- What it does: drives the output wheel of a 2.5 kg·cm servo.
- It turns on a fixed 1.4 mm pin and rests on the end of another gear, 3.5 mm across, which is the datum.
- Driver, 7.3 mm to one side: 8 teeth, module 0.4, 25°, shift 0.38, from −0.15 to 2.4; ratio 3.5:1.
- Output wheel, 8.1 mm to the other side: 23 teeth, module 0.5, 25°, shift −0.09, from 2.45 to 6.3; ratio 2.56:1.
- Below the output wheel, its shoulder is 4.1 mm across.
- The roof's boss is at 6.4.
- Stall forces: 21 N from the driver, 45 N on the output wheel.
- 250 rpm, greased, sometimes damp; 200,000 a year.

Forty-five newtons on a nine-tooth pinion decides the material: 45 / (3.85 × 0.5 × 0.43) is 54 MPa at the root, so it is moulded in PA6-GF30. The pinion's teeth stand 4.05 mm clear of the wheel and cover the output wheel's whole face.

The 28-tooth wheel is 11.9 mm across. It turns under the output wheel with a 0.2 mm gap and passes the output's shoulder by 0.1 mm, so it could not be larger. Its face is 2.2 mm.

Solid, that wheel would sink and warp as it cools. A ring groove 0.8 mm deep in the underside leaves a 1.4 mm web. It also leaves a 3.2 mm hub to run on the gear below, and gives the gates a place where their stubs touch nothing.

The 1.45 mm bore runs the full 6.25 mm. Driver and output push the gear the same way at different heights, and a long bore resists the tilt.

CAD program (build123d, mm):

```python
"""Third gear."""

import math
from build123d import *

INNER_R = 0.3
LEAD_IN = 0.15
MODULES, PRESSURE_ANGLES = (0.3, 0.3, 0.4, 0.5), (20, 20, 25, 25)
PINION_ADDENDUM, WHEEL_ADDENDUM, TIP_CLEARANCE = 0.85, 1, 0.25  # in modules
BACKLASH = (0.02, 0.02, 0.02, 0.025)
PINION_TEETH, PINION_SHIFTS = (7, 9, 8, 9), (0.5, 0.45, 0.38, 0.3)
WHEEL_TEETH, WHEEL_SHIFTS = (37, 39, 28, 23), (-0.55, -0.1, -0.12, -0.09)
WHEEL_FACES = (0.8, 1.4, 2.2, 3.85)
WHEEL_H = (17.15, 19.45, 21.05, 23.45)  # the wheels' undersides
GEAR_3_TOP = 27.3
MIDDLE_PIN_D = 1.4
BORE_PLAY = 0.05
PIN_BOSS_D = 3.2
RIM_BORE = 7.6
OUTPUT_WEB = 1.4
LOW = (Align.CENTER, Align.CENTER, Align.MIN)


def gear_outline(stage, teeth, shift, addendum, dedendum, turn=0.0):
    """An involute spur gear with round roots; its first tooth stands turn degrees from +x."""
    module, angle = MODULES[stage], math.radians(PRESSURE_ANGLES[stage])
    pitch = module * teeth / 2
    base, root, tip = pitch * math.cos(angle), pitch - module * (dedendum - shift), pitch + module * (addendum + shift)
    foot = root + module / 4
    start = max(foot, base)

    def flank(r, side, middle):
        roll = math.acos(min(base / r, 1))
        half = (math.pi / 2 + 2 * shift * math.tan(angle) - BACKLASH[stage] / module) / teeth + math.tan(angle) - angle - math.tan(roll) + roll
        return Vector(r, 0).rotate(Axis.Z, middle + side * math.degrees(half))

    radii, step = [start + (tip - start) * (k / 4) ** 1.5 for k in range(5)], 360 / teeth
    with BuildSketch() as gear:
        with BuildLine():
            for middle in (turn + k * step for k in range(teeth)):
                for side in (-1, 1):
                    Spline([flank(r, side, middle) for r in radii])
                    if foot < start:
                        Line(flank(foot, side, middle), flank(start, side, middle))
                ThreePointArc(flank(tip, -1, middle), flank(tip, 0, middle), flank(tip, 1, middle))
                ThreePointArc(flank(foot, 1, middle), flank(root, 0, middle + step / 2), flank(foot, -1, middle + step))
        make_face()
    return gear.sketch


def pinion_outline(stage):
    return gear_outline(stage, PINION_TEETH[stage], PINION_SHIFTS[stage], PINION_ADDENDUM, WHEEL_ADDENDUM + TIP_CLEARANCE)


def wheel_outline(stage):
    """A wheel with a gap toward -x, and toward +x too if its teeth are even."""
    teeth = WHEEL_TEETH[stage]
    return gear_outline(stage, teeth, WHEEL_SHIFTS[stage], WHEEL_ADDENDUM, PINION_ADDENDUM + TIP_CLEARANCE, 180 + 180 / teeth)


def gear_bore(pin, low, high):
    """The running bore on a pin, led in at its lower end."""
    r = (pin + BORE_PLAY) / 2
    with BuildPart() as bore:
        with Locations((0, 0, low)):
            Cylinder(r, high - low, align=LOW)
            Cone(r + LEAD_IN, r, LEAD_IN, align=LOW)
    return bore.part


height = GEAR_3_TOP - WHEEL_H[2]
with BuildPart() as gear:
    extrude(wheel_outline(2), WHEEL_FACES[2])
    extrude(pinion_outline(3), height)
    with BuildSketch():  # cored to an even web
        Circle(RIM_BORE / 2)
        Circle(PIN_BOSS_D / 2, mode=Mode.SUBTRACT)
    extrude(amount=WHEEL_FACES[2] - OUTPUT_WEB, mode=Mode.SUBTRACT)
    fillet(gear.edges(Select.LAST).group_by(Axis.Z)[-1], INNER_R)
    add(gear_bore(MIDDLE_PIN_D, 0, height), mode=Mode.SUBTRACT)

result = gear.part
```
